- Carries the undriven front chain sprocket of a tracked washing robot, overhung outside the hull.
- All positions are in mm outward from the hull's side face.
- Two 6804 bearings (20 × 32 × 7) at −3.8 to 3.2 and 8.5 to 15.5. Their outer rings slide in the housing.
- A lip seal for an 18 mm shaft at 17.5 to 22.5, fitted from the outer end.
- Sprocket: 14 mm bore, hub from 23.4 to 39.4, teeth centred at 27, key 5 × 5 × 14. It must come off outward, and be held from that end.
- Chain load on the teeth: up to 840 N across the shaft, in reverse at full torque.
- Greasy water and degreaser outside; slow turning, 27.5 rpm.
- 400 a year.

Everything except the inner bearing is fitted from the outer end, so the diameters fall in that direction: 20 at the outer bearing, 18 under the seal, 14 under the sprocket. The bearing passes over the seal's land without touching it.

Between the bearings a 23 mm collar, 5.3 long, gives both inner rings a shoulder. The journals are 20.01 mm for a press fit. A cone from 16 to 18 mm, at 25 degrees, spreads the seal's lip without cutting it, and its foot is the shoulder for the sprocket.

In the middle of the outer bearing, 840 N × 15 mm on a 20 mm section gives about 16 MPa, so the bearings set the size and not strength. I turn it from 303, which resists the wash water and cuts easily.

The keyway is open at the end, so the sprocket slides over its key. The shaft stops 0.4 mm inside the hub, and a washer on an M5 end screw therefore clamps the hub.

CAD program (FreeCAD, mm):

```python
"""Idler shaft."""

from math import dist, radians, tan

import FreeCAD as App
import Part
from FreeCAD import Vector

EDGE = 0.5  # lead-in chamfers
LIP_CONE = 25  # degrees of the lead-in for a lip seal, DIN 3760
HULL_W = 180
WALL_OUT = HULL_W / 2
TOOTH_W = 7.2
TRACK_X = 117
AXLE_BEARING, AXLE_SEAL = (20, 32, 7), (18, 28, 5)  # 6804; DIN 3760: the bearing passes over the seal's land without touching it
LAND_START = 16  # where the land's cone begins
SPIGOT_L = 3.8
BEARING_Z = (-SPIGOT_L, 8.5)
SEAT_D = 14
COLLAR_D = 23
HUB_L = 16
SHAFT_TAP = 11
SPROCKET_Z = TRACK_X - TOOTH_W / 2 - WALL_OUT
SHAFT_END = SPROCKET_Z + HUB_L - 0.4
KEY_W = 5
KEY_DEPTH = 3
SPROCKET_KEY = (SPROCKET_Z + 8.5, 14)
SPROCKET_KEYWAY = (SPROCKET_KEY[0] + KEY_W / 2, SPROCKET_KEY[1] + KEY_W)  # open at the shaft's end


def toward(a, b, length):
    return tuple(p + (q - p) * length / dist(a[:2], b[:2]) for p, q in zip(a[:2], b[:2]))


def chamfered(corners):
    """The corners (r, z) of a turned section; a third number breaks that corner."""
    points = []
    for k, corner in enumerate(corners):
        beside = corners[k - 1], corners[(k + 1) % len(corners)]
        points += [toward(corner, other, corner[2]) for other in beside] if len(corner) > 2 else [corner]
    return points


def section(corners):
    points = [Vector(r, 0, z) for r, z in chamfered(corners)]
    return Part.Face(Part.makePolygon(points + points[:1]))


BEARING_END = BEARING_Z[1] + AXLE_BEARING[2]
JOURNAL_R = (AXLE_BEARING[0] + 0.01) / 2
cone_length = lambda start, d: (d - start) / 2 / tan(radians(LIP_CONE))
SHAFT_OUTER = [(JOURNAL_R, -SPIGOT_L, EDGE), (JOURNAL_R, BEARING_Z[0] + AXLE_BEARING[2]), (COLLAR_D / 2, BEARING_Z[0] + AXLE_BEARING[2]), (COLLAR_D / 2, BEARING_Z[1]), (JOURNAL_R, BEARING_Z[1]),
               (JOURNAL_R, BEARING_END), (AXLE_SEAL[0] / 2, BEARING_END + 1.5), (AXLE_SEAL[0] / 2, SPROCKET_Z - cone_length(LAND_START, AXLE_SEAL[0])), (LAND_START / 2, SPROCKET_Z),
               (SEAT_D / 2 - 0.01, SPROCKET_Z), (SEAT_D / 2 - 0.01, SHAFT_END, EDGE), (0, SHAFT_END)]
IDLER_SHAFT_SECTION = [(0, -SPIGOT_L), *SHAFT_OUTER]

shaft = section(IDLER_SHAFT_SECTION).revolve(Vector(0, 0, 0), Vector(0, 0, 1), 360)

middle, length = SPROCKET_KEYWAY
x = SEAT_D / 2 - KEY_DEPTH
bottom, top = middle - length / 2, middle + length / 2
left = Vector(x, -KEY_W / 2, bottom + KEY_W / 2)
right = Vector(x, KEY_W / 2, bottom + KEY_W / 2)
round_end = Part.Arc(left, Vector(x, 0, bottom), right).toShape()
sides = Part.makePolygon([right, Vector(x, KEY_W / 2, top), Vector(x, -KEY_W / 2, top), left])
keyway = Part.Face(Part.Wire([round_end] + sides.Edges)).extrude(Vector(KEY_DEPTH, 0, 0))
shaft = shaft.cut(keyway)

for radius, depth in ((2.5, SHAFT_TAP), (2.1, SHAFT_TAP + 2)):
    shaft = shaft.cut(Part.makeCylinder(radius, depth, Vector(0, 0, SHAFT_END - depth)))

result = shaft.removeSplitter()
Part.show(result)
```
